- Closes a motor housing and holds a ball bearing for the upper end of the motor's shaft.
- Datum: front left corner of the underside; x right, y back, z up.
- It rests on a cheek along the front, 44 long and 19 thick, and on an end wall at the right, from x = 44 to 63 and y = 0 to 76.
- 4 mm washer-head screws, 10.5 mm across the head, go into these at (30, 9.5) and (53.5, 44).
- Shaft: 5 mm, upright at (20, 51), its tip at z = 10.5. Its place varies by up to 0.8 mm from rig to rig, and the motor has two bearings of its own.
- Bearing: 5 x 11 x 5 mm.
- A belt pulls the shaft towards -x with 28 N at rest and up to about 170 N in a crash, shared with the motor's bearings.
- A moving part passes at z = -1.5, so nothing may hang below the underside.
- One a year.

The bearing has to find the shaft, not force it, because the motor's own two bearings already fix the line. So the screw holes are 6 mm for 4 mm screws. The cap can shift 1 mm each way, settles on the shaft and is then tightened; the 10.5 mm heads still cover the holes.

It is maple, 63 x 76 x 10 mm, to match the walls' outline, and routed from above in one setting. The bearing's seat is 5 mm deep, which puts the bearing flush with the top and the shaft's tip just through it. Wood does not keep a press fit, so the seat is 11.2 mm across and the bearing is bedded in epoxy. Below it a 9 mm hole clears the shaft and leaves a 1.1 mm ledge under the outer ring.

The part in CadQuery (millimetres):

```python
"""Housing cap."""

import cadquery as cq

LEAD_IN = 0.5
RAIL_L = 1000
PLANK_END = RAIL_L / 2
MOTOR_X = 522
TOP_BEARING_D = 11
TOP_BEARING_W = 5
TOP_SEAT = TOP_BEARING_D + 0.2  # bedded in epoxy, as wood keeps no press fit
ANGLE_T = 2
HOUSING_X, HOUSING_Y, HOUSING_L, HOUSING_W, HOUSING_T = PLANK_END + ANGLE_T, -51, 63, 76, 19
CAP_T = 10
CAP_CORNER = 1.5
CAP_HOLE = 9
CAP_SCREW_HOLE = 6  # the cap centres itself on the motor's shaft before its screws are tightened
CAP_SCREWS = [(30, HOUSING_T / 2), (HOUSING_L - HOUSING_T / 2, 44)]
CAP_BEARING = (MOTOR_X - HOUSING_X, -HOUSING_Y)

cap = (
    cq.Workplane("XY")
    .box(HOUSING_L, HOUSING_W, CAP_T, centered=False)
    .edges("|Z")
    .fillet(CAP_CORNER)
    .faces(">Z")
    .workplane(origin=(0, 0, 0))
    .pushPoints(CAP_SCREWS)
    .hole(CAP_SCREW_HOLE)
    .faces(">Z")
    .workplane(origin=(0, 0, 0))
    .pushPoints([CAP_BEARING])  # seat of the 685 bearing
    .cboreHole(CAP_HOLE, TOP_SEAT, TOP_BEARING_W)
    .faces(">Z")
    .edges(cq.selectors.RadiusNthSelector(-1))
    .chamfer(LEAD_IN)
)

result = cap
```
